This base joins a six-axis robot to its pedestal, in dusty halls, 200 times a year. It carries 18 kN m of static tilting moment, doubled in motion. Positions are from the sole's centre, z up. Below are eight M24 threads at (±390, ±297) and (±297, ±390), and 20 mm pins, 30 high, at ±(345, 345). The slewing reducer sits at z = 255: it has a 160 mm recess 5 deep, eighteen M16 threads on radii 125 and 168, and a 12 mm dowel at x = -146. A 130 mm cable tube is pressed into the middle. At x = 330 a stop slider, 80 wide and 44 high, runs along y on z = 236 under a screwed cover, and strikes the ends at y = ±205 with 167 kN. A zeroing pin meets a notch at x = -308, z = 319. A cable box at y = -372 needs four M8 threads, 330 x 100 apart round z = 128, and a 280 x 130 opening. Forklift tines enter 606 apart. Inside, a cable clamp hangs from two M8 threads at y = -187 and -247, z = 190. The hatch's cover needs four M5 threads, 344 x 60 apart round y = -331, at z = 236. The column's dog, which pushes the slider, sweeps round between radii 315 and 365 above z = 295, and must pass clear of all else.

A hollow box with this many faces suits ductile iron, sand cast over one core; at 200 a year the pattern pays and a welded box would need many seams. Walls are 16 mm and the feet 40 mm thick.

Doubled, the moment pulls 36 kN m x 490 / 961,000 mm² = 18 kN on the worst M24, so the bolt pattern is ample. The reducer's screws come from below through 31 mm of roof, and a 160 mm spigot centres it.

The slider's trough is milled 80.3 mm wide, with 30 mm of iron behind each end. The blow shears 167 kN / (168 x 30 mm) = 33 MPa there. Ten M12 threads hold its cover.

Two 172 x 80 mm slots let the forks through. A narrow hatch above the cable opening admits a hand. The sole gets 4 mm of machining stock. The pin holes are reamed after it is milled, so that they stand square to the finished sole.

CAD program (FreeCAD, mm):

```python
"""Base frame."""

import math
import FreeCAD as App
import Part
from FreeCAD import Vector

X, Y, Z = Vector(1, 0, 0), Vector(0, 1, 0), Vector(0, 0, 1)
DOWN, FRONT, LEFT = Vector(0, 0, -1), Vector(0, -1, 0), Vector(-1, 0, 0)


def polar(r, angle):
    return r * math.cos(math.radians(angle)), r * math.sin(math.radians(angle))


def corners(length, width):
    return [(u * length / 2, v * width / 2) for u, v in ((1, 1), (-1, 1), (-1, -1), (1, -1))]


def quartered(points):
    """Points of the first quadrant, mirrored all round."""
    half = points + [(-u, v) for u, v in points[::-1]]
    return half + [(-u, -v) for u, v in half]


def grid(us, vs):
    return [(u, v) for u in us for v in vs]


def spaced(pitch, count, middle=0):
    return [middle + pitch * (k - (count - 1) / 2) for k in range(count)]


def clusters(outer, inner, counts=(4, 2)):
    """Three groups of holes on two radii, between a reducer's cranks."""
    return [polar(r, a) for post in (60, 180, 300) for r, pitch, count in zip((outer, inner), (14, 20), counts) for a in spaced(pitch, count, post)]


def level(spots, z, x=0, y=0):
    return [Vector(x + u, y + v, z) for u, v in spots]


PITCH = {5: 0.8, 8: 1.25, 12: 1.75}
CLEARANCE = {16: 17.5, 24: 26}
HEAD_ROOM = {16: 26, 24: 48}
DOWEL = {8: 16, 12: 28}  # lengths of those that lie half in each face
STOCK = 4  # machining stock on castings
DRAFT = 2
LEAD = 0.6  # lead-in chamfer
SLIP = 0.04  # pins, spigots and pilots that slide in are so much under size
GATE = (50, 24)  # the land that is left where a casting was gated
LONG_GAUGE = 54
CARRIER_SPOTS, CARRIER_DOWEL, CARRIER_DOWEL_R = clusters(168, 125), 12, 146
CARRIER_RECESS = 5  # depth of the recess in the reducer's face, which fits over the spigot
HOLDER_PITCH = 60
DRAG_R, DRAG_TRAVEL, DRAG_FLOOR, DRAG_PLAY = 330, 95, 236, 0.3
DRAG_FOOT = (80, 104, 44)
DRAG_WEB = 60
CRUSH_TUBE = (35, 5, 80)
TROUGH = (DRAG_FOOT[0] + DRAG_PLAY, DRAG_WEB + 2 * (DRAG_TRAVEL + CRUSH_TUBE[2]), DRAG_FOOT[2] + DRAG_PLAY)
TROUGH_RIM, TROUGH_TOP = (132, TROUGH[1] + 60, 35), DRAG_FLOOR + TROUGH[2]
TROUGH_SCREWS = grid(spaced(106, 2), spaced(55, 5))
DOG = (76, 295, 392)
DOG_R = (315, 365)
A1_GAUGE = (DOG_R[1] - 3, 319)  # radius, height
BASE_TOP, BASE_WALL, FOOT_HEIGHT = 255, 16, 40
BASE_LEVELS = [(0, [(430, 234), (207, 366)]), (85, [(427, 232), (206, 363)]), (125, [(424, 180), (200, 310)]), (235, [(412, 162), (196, 288)]), (246, [(400, 154), (192, 276)])]
BASE_FOOT = [(438, 235), (430, 312), (312, 430), (197, 402)]
BASE_BOLTS = quartered([(390, 297), (297, 390)])
BASE_PINS = [(345, 345), (-345, -345)]
BASE_PIN = (20, 30)  # diameter, and length in each part
FORK_SLOT, FORK_PITCH, FORK_Z = (172, 80), 606, 180
BOX_Y, BOX_Z, BOX_WINDOW, BOX_SCREWS = -372, 128, (280, 130), corners(330, 100)
HATCH_Y, HATCH_Z = -331, 236
HATCH_SCREWS = corners(344, 60)
HATCH_OPENING = (300, 34, 12)  # a hand reaches the cables here
BASE_BORE = 130
BASE_ROOF = 222
HOLDER_Y, HOLDER_Z = -217, 190
BASE_SPIGOT = 160
NOTCH_X = LONG_GAUGE - A1_GAUGE[0]


def turned(profile, origin=Vector(0, 0, 0), axis=Z):
    """A solid of revolution about an axis, from (radius, height) points."""
    side = Y if abs(axis.x) > 0.9 else X
    points = [origin + side * r + axis * h for r, h in profile]
    return Part.Face(Part.makePolygon(points + points[:1])).revolve(origin, axis, 360)


def outline(points, corner):
    """The rounded corners of an anticlockwise polygon: x, y, radius, and the outward directions at both ends.
    The radius of a hollow corner is negative."""
    arcs = []
    for a, b, c in zip(points[-1:] + points[:-1], points, points[1:] + points[:1]):
        way = math.atan2(b[1] - a[1], b[0] - a[0])
        turn = (math.atan2(c[1] - b[1], c[0] - b[0]) - way + math.pi) % math.tau - math.pi
        r = math.copysign(corner, turn)
        start = way - math.pi / 2
        reach, middle = r / math.cos(turn / 2), start + turn / 2
        arcs.append((b[0] - reach * math.cos(middle), b[1] - reach * math.sin(middle), r, start, start + turn))
    return arcs


def oblong(length, width, corner, x=0, y=0):
    return outline([(x + u, y + v) for u, v in corners(length, width)], corner)


def on_arc(arc, way, z, inset=0):
    x, y, r = arc[:3]
    return Vector(x + (r - inset) * math.cos(way), y + (r - inset) * math.sin(way), z)


def outline_wire(arcs, z, inset=0):
    edges = []
    for a, b in zip(arcs, arcs[1:] + arcs[:1]):
        start, end = a[3:]
        edges.append(Part.Arc(on_arc(a, start, z, inset), on_arc(a, (start + end) / 2, z, inset), on_arc(a, end, z, inset)).toShape())
        edges.append(Part.makeLine(on_arc(a, end, z, inset), on_arc(b, b[3], z, inset)))
    return Part.Wire(edges)


def slab(arcs, z0, z1):
    return Part.Face(outline_wire(arcs, z0)).extrude(Vector(0, 0, z1 - z0))


def upright(arcs, z0, z1):
    """A slab whose outline stands in the XZ plane, and whose depth runs toward -y."""
    return slab(arcs, z0, z1).rotated(Vector(0, 0, 0), X, 90)


def boss(arcs, z0, z1, edge=0, draft=DRAFT):
    """A drafted boss from z0, where it has its full size, to z1, where its edge is rounded."""
    slope, up = math.radians(draft), math.copysign(1, z1 - z0)
    inset = (abs(z1 - z0) - edge) * math.tan(slope) + edge / math.cos(slope)
    # insets and heights of three points on the rounded edge
    bend = [(inset - edge * math.cos(a), z1 - up * edge * (1 - math.sin(a))) for a in (slope, (slope + math.pi / 2) / 2, math.pi / 2)]

    def flank(arc, way):
        points = [on_arc(arc, way, z, d) for d, z in bend]
        wall = [Part.makeLine(on_arc(arc, way, z0), points[0])]
        return wall + [Part.Arc(*points).toShape()] if edge else wall

    faces = [Part.Face(outline_wire(arcs, z0)), Part.Face(outline_wire(arcs, z1, inset))]
    for a, b in zip(arcs, arcs[1:] + arcs[:1]):
        x, y, _, start, end = a
        # the corner, and the straight side that follows it
        faces += [line.revolve(Vector(x, y, 0), Z, math.degrees(end - start)) for line in flank(a, start)]
        faces += [line.extrude(on_arc(b, b[3], z0) - on_arc(a, end, z0)) for line in flank(a, end)]
    shell = Part.Shell(faces)
    shell.sewShape()
    if shell.Volume < 0:
        shell.reverse()
    return Part.Solid(shell)


def blind_holes(spots, normal, d, depth, core, run_out):
    """Holes with a drill point. The normal points at the drill."""
    step = [(core, -depth), (d / 2, -depth)] if run_out else []
    profile = [(0, -depth - run_out - core * math.tan(math.radians(20))), (core, -depth - run_out), *step, (d / 2, 0), (0, 0)]
    return [turned(profile, spot, normal) for spot in spots]


def tapped(spots, normal, d, depth):
    return blind_holes(spots, normal, d, depth, d / 2 - PITCH[d] / 2, 2 * PITCH[d])


def cleared(spots, normal, screw, depth, sunk):
    r, head = CLEARANCE[screw] / 2, HEAD_ROOM[screw] / 2
    profile = [(0, -depth), (r, -depth), (r, 0), (head, 0), (head, sunk), (0, sunk)]
    return [turned(profile, spot, normal) for spot in spots]


def base_shell(levels, inset=0):
    return Part.makeLoft([outline_wire(outline(quartered([(x0 - inset, y0 - inset / 2), (x1 - inset / 4, y1 - inset)]), 45 - inset), z)
                          for z, ((x0, y0), (x1, y1)) in levels], True, True)


def base_skin():
    skin = base_shell(BASE_LEVELS)
    skin = skin.fuse(boss(outline(quartered(BASE_FOOT), 30), -STOCK, FOOT_HEIGHT + 2, 4))
    skin = skin.cut(boss(oblong(410, 100, 12, 0, BOX_Y - 56), 60, -10))
    height = BASE_TOP + CARRIER_RECESS + 2 - (BASE_ROOF + 10)
    skin = skin.fuse(Part.makeCone(203, 203 - height * math.tan(math.radians(DRAFT)), height, Vector(0, 0, BASE_ROOF + 10)))
    skin = skin.fuse(boss(oblong(384, 122, 12, 0, BOX_Y + 52), -STOCK, HATCH_Z, 5, 1.3))
    skin = skin.fuse(boss(oblong(24, GATE[0], 3, 430), -STOCK, GATE[1]))
    skin = skin.fuse(boss(oblong(*[size + 4 for size in TROUGH_RIM], DRAG_R), BASE_ROOF, TROUGH_TOP + STOCK))
    skin = skin.fuse(boss(oblong(32, 44, 8, NOTCH_X + 8), BASE_ROOF + 18, A1_GAUGE[1] + 6))
    return skin.removeSplitter()


def base_core():
    """One core makes the hollow, the fork slots, the cable window and the hatch, and leaves the junction box's face without draft."""
    (_, sole), (_, shelf), (_, waist), (_, eaves), _ = BASE_LEVELS
    core = base_shell([(-50, shelf), (-STOCK, sole), (74, shelf), (114, waist), (BASE_ROOF, eaves)], BASE_WALL)
    for x in (-FORK_PITCH / 2, FORK_PITCH / 2):
        core = core.fuse(upright(oblong(*FORK_SLOT, 22, x, FORK_Z), -500, 500))
    core = core.fuse(upright(oblong(*BOX_WINDOW, 25, 0, BOX_Z), 200, 500))
    core = core.fuse(Part.makeBox(400, 20, BASE_TOP + 10, Vector(-200, BOX_Y - 20, -10)))
    core = core.fuse(slab(oblong(*HATCH_OPENING, 0, HATCH_Y + 4), HATCH_Z - 30, HATCH_Z + 10))
    core = core.fuse(upright(oblong(344, 188, 20, 0, BOX_Z - 4), 200, -BOX_Y - 26))
    # the round-ended pad under the hose holder
    pad = [(0, HOLDER_Y + 23, 21, 0, math.pi), (0, HOLDER_Y - 23, 21, math.pi, math.tau)]
    return core.cut(boss(pad, BASE_ROOF + 2, HOLDER_Z)).removeSplitter()


def make_base_frame():
    frame = base_skin().cut(base_core())
    spigot_r, bore_r = (BASE_SPIGOT - SLIP) / 2, BASE_BORE / 2
    top_depth, bore_depth = CARRIER_RECESS - 1, BASE_TOP + CARRIER_RECESS + 1 - BASE_ROOF

    # faces, seats and wide holes
    cuts = [
        # sole
        Part.makeBox(940, 940, STOCK + 3, Vector(-470, -470, -STOCK - 3)),
        # spigot
        Part.makeCylinder(210, STOCK + 2, Vector(0, 0, BASE_TOP + CARRIER_RECESS - 1)),
        # top
        turned([(spigot_r, 0), (210, 0), (210, top_depth), (spigot_r - LEAD, top_depth), (spigot_r, top_depth - LEAD)], Vector(0, 0, BASE_TOP)),
        # feet
        *cleared(level(BASE_BOLTS, FOOT_HEIGHT), Z, 24, FOOT_HEIGHT, 5),
        # bore
        turned([(0, 0), (bore_r, 0), (bore_r, bore_depth - LEAD), (bore_r + LEAD, bore_depth), (0, bore_depth)], Vector(0, 0, BASE_ROOF - 2)),
        # trough rim
        slab(oblong(TROUGH_RIM[0] + 4, TROUGH_RIM[1] + 4, 11, DRAG_R), TROUGH_TOP, TROUGH_TOP + STOCK + 2),
        # trough
        slab(oblong(TROUGH[0], TROUGH[1], 8.5, DRAG_R), DRAG_FLOOR, TROUGH_TOP),
        # notch face
        slab(oblong(24, 80, 11, NOTCH_X - 12), DOG[1] - 8, DOG[1] + 37),
        # gate
        slab(oblong(24, 80, 11, 452), 0, 30),
    ]
    for cut in cuts:
        frame = frame.cut(cut)

    holes = []
    # pins
    holes += [Part.makeCylinder(BASE_PIN[0] / 2, FOOT_HEIGHT + 2 + STOCK, spot) for spot in level(BASE_PINS, -STOCK)]
    # holder
    holes += tapped([Vector(0, HOLDER_Y + v, HOLDER_Z) for v in spaced(HOLDER_PITCH, 2)], DOWN, 8, 16)
    # carrier
    holes += cleared(level(CARRIER_SPOTS, BASE_ROOF + 2), DOWN, 16, BASE_TOP - BASE_ROOF + STOCK, 5)
    # box
    holes += tapped([Vector(u, BOX_Y, BOX_Z + v) for u, v in BOX_SCREWS], FRONT, 8, 16)
    # hatch
    holes += tapped(level(HATCH_SCREWS, HATCH_Z, 0, HATCH_Y), Z, 5, 11)
    # dowel
    holes += blind_holes([Vector(-CARRIER_DOWEL_R, 0, BASE_TOP)], Z, CARRIER_DOWEL, DOWEL[CARRIER_DOWEL] / 2 + 0.5, CARRIER_DOWEL / 2 - 0.1, 1)
    # trough cover
    holes += tapped(level(TROUGH_SCREWS, TROUGH_TOP, DRAG_R), Z, 12, 28)
    # The point of a gauge cartridge's pin drops into the notch when its axis passes the mastering angle.
    holes += blind_holes([Vector(NOTCH_X, 0, A1_GAUGE[1])], LEFT, 3, 3, 1.5, 0)
    return frame.cut(holes).removeSplitter()


result = make_base_frame()
Part.show(result)
```
